- The white middle of a robot joint's end cover. It sits in an orange aluminium ring that is screwed to the joint.
- Datum: the ring's underside, z up. The ring is 4 mm thick with a 95 mm bore, widened to 98 mm over the lowest 1.2 mm.
- Under the ring lies a flat rubber gasket with a 95 mm bore. It rests on the joint's housing, which has a 109 mm bore there and four lugs, each 8 mm wide, that reach inward to 94 mm across.
- Wires inside the joint arch up to z = 0 and must not be touched.
- The outside should be flat and level with the ring's top.
- People lean on it: 100 N in the middle.
- It must never come loose from the ring.
- 600 a year.

Two colours on one piece would mean masking, so the middle is a disc of its own, painted before it is bonded into the ring. It is turned from 6061-T6; every face is round.

A foot, 97.8 mm across and 1.2 mm high, fills the step in the ring's bore. Once the ring is screwed down, the foot is trapped between ring and gasket, which the housing's four lugs back beneath it, so the cap stays in even without its adhesive. Above the foot the disc is 94.8 mm, which leaves 0.1 mm all round for the bond.

The top is level with the ring at 4 mm, and the face is 1.5 mm thick. That leaves 2.5 mm of air over the wires. Pressed with 100 N in the middle, the face bows by about 0.5 mm at most, reckoned as a plate free to tilt at its edge, so it stays clear of them.

CAD program (CadQuery, mm):

```python
"""Large cap."""

import cadquery as cq

CAP_T = 1.5
RING_T = 4
CAP_D = 95

r = CAP_D / 2 - 0.1

flange = cq.Workplane("XY").circle(r + 1.5).extrude(1.2).faces(">Z").edges().chamfer(0.3)
cap = cq.Workplane("XY").circle(r).extrude(RING_T).faces(">Z").edges().chamfer(0.3)
recess = cq.Workplane("XY").circle(r - 1.5).extrude(RING_T - CAP_T)

result = cap.union(flange).cut(recess)
```
